Background: behind the front panel of a two-burner gas barbecue, one supply has to feed two valves. This part joins them, and the valves are clamped to it.

From its middle, with x along the row of valves:

- valves above, at x = ±70, each with a flat underside 28 mm wide, a 5.8 mm spigot that enters 2.5 mm, and an O-ring sealing on an 8.5 mm circle;
- 4 mm clamp screws pass 10 mm in front of and behind the row's centre line, down to a plate underneath;
- supply from the left, through a hose nipple with an 11.8 mm spigot, welded in; the right end is welded shut;
- propane at 37 mbar or butane at 30 mbar, about 505 g/h in all, with no noticeable pressure loss;
- must stay gas-tight outdoors for the product's life; 4,000 a year.

The O-rings need a flat face and the clamps a flat back, which a square tube gives without machining. The clamp screws leave 16 mm between them, so a 15 mm tube fits. I take stainless 304 with a 1.5 mm wall: it needs no coating, and the nipple and end cap weld straight to it.

The outer corners have a 2.5 mm radius, so the flat is 10 mm wide, enough for the 8.5 mm sealing circle. Two 6 mm ports go through the top wall only, at x = ±70, and locate the valves' spigots.

The 12 mm bore takes the nipple's spigot. It also passes the gas slowly: 505 g/h of propane is about 74 cm³/s, and over 144 mm² that is 0.5 m/s.

The tube is sawn to 180 mm, which carries it 6 mm past the valves' outer edges. Sawing and drilling are the only operations before welding.

The model, in CadQuery:

```python
"""Manifold."""

import cadquery as cq

SIDES = (1, -1)
THIN_WALL = 1.5
KNOB_X = 70
MANIFOLD = 15
MANIFOLD_L = 180
PORT_D = 6


def square_tube(size, wall, length):
    bore = size - 2 * wall
    outer = cq.Workplane("XY").box(length, size, size).edges("|X").fillet(wall + 1)
    inner = cq.Workplane("XY").box(length, bore, bore).edges("|X").fillet(1)
    return outer.cut(inner)


result = (
    square_tube(MANIFOLD, THIN_WALL, MANIFOLD_L)
    .faces(">Z")
    .workplane(origin=(0, 0, 0))
    .pushPoints([(s * KNOB_X, 0) for s in SIDES])
    .hole(PORT_D, 3)
)
```
